Where a diode's terminal leaves its steel cap, the two must be insulated from each other and sealed for life.

The cap's roof is 2.2 mm thick with a 10.4 mm hole; use its underside as datum. A nickel-iron sleeve, 5.2 mm outside, stands on the axis from -0.2 to 2.2 mm, and the terminal is brazed inside it. Fill the space between steel and sleeve. Nothing should stand above the roof, where tools could strike it.

The cable pulls along the axis with 90 N. The poles differ by 100 V and need 2 mm of surface between them. The joint must hold dry nitrogen from -65 to 180 °C, and survive the user soldering a cable to the terminal. We make 200,000 a year.

Plastic would let moisture through over the years, so the seal is glass, fused to both metals. The soda-barium sealing glass, a close relative of soda-lime, grows slightly less than steel, and the roof therefore squeezes it as it cools.

The ring fills 10.4 mm outside and 5.2 mm inside, which gives 2.6 mm of surface between the poles. It is 2 mm high, level with the roof's underside and 0.2 mm below its top, out of reach of a sliding tool. The sleeve stands 0.2 mm beyond it at both ends, which keeps its braze off the glass. The cable's pull shears the inner joint by 90/(π × 5.2 × 2) = 2.8 MPa.

It starts as a pressed bead that drops in loosely. In the furnace it sinks, fills the gaps and fuses, then it is annealed. The bead needs the volume of the finished ring.

The part in build123d (millimetres):

```python
"""Glass seal."""

from build123d import *

GLASS_D, GLASS_H = 10.4, 2
SLEEVE_D = 5.2
ON_FLOOR = (Align.CENTER, Align.CENTER, Align.MIN)
diameter = GLASS_D
bore = SLEEVE_D
thickness = GLASS_H

with BuildPart() as plate:
    Cylinder(diameter / 2, thickness, align=ON_FLOOR)
    Hole(bore / 2)

result = plate.part
```
